- Sloping front bodywork of a toy car, seen from above and leaned on by children.
- It rests on two upright frames, 3 mm thick, at 24.5 mm either side of the centre line. Their top edges slope at 24°.
- Measure along the slope from the two fixing screws, upward positive. Screw thread is 2.3 mm, one screw per frame at 0.
- Each frame has a tab 4.8 mm long and 3 mm high, from 3.1 to 7.9.
- The frames support the panel from the deck, which the slope meets at −29.5, up to 22.
- Front wheels, 17.5 mm in radius, turn below, further out than 33.5 mm from the centre line. Their axle is 19.5 mm under the panel's underside, at −1.
- Loads: 40 N from a hand, 20 N from a finger on a corner.
- 20,000 a year, posted flat.

The panel must post flat and sit on two straight edges, so it is a plain sheet: 3 mm birch plywood, laser-cut to an outline 90 mm wide and 59 mm long.

Two 2.5 mm holes take the screws. Just above them, gaps 5 mm wide open to the sides and receive the frames' tabs with 0.1 mm at each end. The tabs stop the panel sliding along the slope. Sideways the gaps leave it free, so the screws hold it there as well as down, with 0.1 mm of play each way in their holes.

The lower edge ends at −27, which keeps it 1 mm above the deck. The wheels turn 2 mm below the underside, so nothing may hang from it there.

Windows and cut-outs give the racing look. They cost strength: the bars round the side windows are 4 mm wide. With 20 N at an outer corner, 13 mm from the window's inner edge, one bar alone would see 260 / 6 = 43 MPa. The second bar shares some of that. Three-ply birch bears about 65 MPa in bending along its face grain, but little over 10 across it. So the panel is cut from birch with its face grain from side to side, along these bars. With the grain up the slope they would crack even at half the 43 MPa. An upper corner still bends the panel across that grain where the frames end, 10 mm short of the upper edge: the 14 mm of wood inside the window sees 200 / 21 = 9.5 MPa there, with almost nothing to spare. These are the places to test. If either cracks, the side windows must be closed, which halves the 9.5 MPa.

The tongue round the intake, at the lower edge, is too weak as drawn. Its two legs, each 3.5 mm wide, run up the slope and so bend across the grain. With 20 N at its end, 8.5 mm out, they see 170 / 10.5 = 16 MPa, and one leg sees more if the finger is on a corner. They would crack before the tongue reached the deck. So the intake must be closed before the panel is cut: the tongue's full 19 mm then sees 170 / 28.5 = 6 MPa.

The part in CadQuery (millimetres):

```python
"""Nose panel."""

import cadquery as cq

PLY = 3  # three-ply birch, with its face grain along y
CLEAR_D = 2.5
FRAME_Y = 24.5
PANEL_GAP = (3, 8)
NOSE_EDGE = [(-27, 8), (-18.5, 9.5), (-18.5, 12.5), (-26, 11), (-20.5, 37), (-3, 45), (PANEL_GAP[0], 45), (PANEL_GAP[0], 18), (4, 14.5),
             (8.5, 14.5), (12, 22), (PANEL_GAP[1], 22), (PANEL_GAP[1], 39), (32, 39), (32, 22.5), (20, 10)]
NOSE_WINDOWS = [[(12, 26), (28, 26), (28, 35), (12, 35)]]
NOSE_INTAKE = [(-24, 5), (-18.5, 6)]


def both_halves(half):
    return half + [(x, -y) for x, y in reversed(half)]


def either_side(windows):
    return windows + [[(x, -y) for x, y in reversed(window)] for window in windows]


edge = NOSE_EDGE
windows = [*either_side(NOSE_WINDOWS), both_halves(NOSE_INTAKE)]

profile = cq.Workplane("XY").polyline(both_halves(edge)).close()
for window in windows:
    profile = profile.polyline(window).close()

result = (
    profile
    .pushPoints([(0, FRAME_Y), (0, -FRAME_Y)])
    .circle(CLEAR_D / 2)
    .extrude(PLY)
)
```
